- Sits between a ring magnet and the end of a steel rod, so that the steel does not draw off the field that a position sensor reads.
- The magnet ring is 60 mm across with a 30 mm bore, 15 mm thick. It has two screw holes on a 48 mm circle.
- Both lie in a round recess in the rod, 60.4 mm across and 29 mm deep. A 10 mm sensor stick passes through the middle.
- Two M4 × 25 screws go through magnet and spacer into the rod, where the threads are 8 mm deep. Their 4 mm heads must stay inside the recess.
- The rod moves at up to 460 mm/s and stops hard at times.
- Twelve a year.

The spacer must not be magnetic, and it must not creep under two screws that see shocks. Austenitic stainless steel 304 meets both. A plastic ring would do the first, but could relax and let the screws loosen.

Thickness is a balance. More keeps the magnet further from the steel, but takes thread from the screws. At 5 mm, magnet and spacer use 20 mm of the 25 mm screw and leave 5 mm in the rod. The screw heads then end 5 mm inside the recess.

Outside and bore follow the magnet, 60 and 30 mm, so the ring drops into the recess with 0.2 mm all round and the sensor stick passes freely. Two 4.5 mm holes clear the screws.

The outline is flat and the fits are loose, so the ring is used as it comes from the laser.

CAD program (FreeCAD, mm):

```python
"""Magnet spacer."""

import math

import FreeCAD as App
import Part
from FreeCAD import Vector

TAIL_ROD_BORE = 30
MAGNET_D = 60
MAGNET_CIRCLE = 48
SPACER_T = 5  # keeps the magnet off the steel rod


def circle_of(d, count, start=0.0):
    return [(d / 2 * math.cos(a), d / 2 * math.sin(a)) for a in (math.radians(start + 360 * k / count) for k in range(count))]


def tube(d, bore, length):
    return Part.makeCylinder(d / 2, length).cut(Part.makeCylinder(bore / 2, length))


MAGNET_SCREWS, MAGNET_SCREW_HOLE = circle_of(MAGNET_CIRCLE, 2), 4.5
thickness = SPACER_T

screws = [Part.makeCylinder(MAGNET_SCREW_HOLE / 2, thickness, Vector(x, y, 0)) for x, y in MAGNET_SCREWS]

result = tube(MAGNET_D, TAIL_ROD_BORE, thickness).cut(screws)
Part.show(result)
```
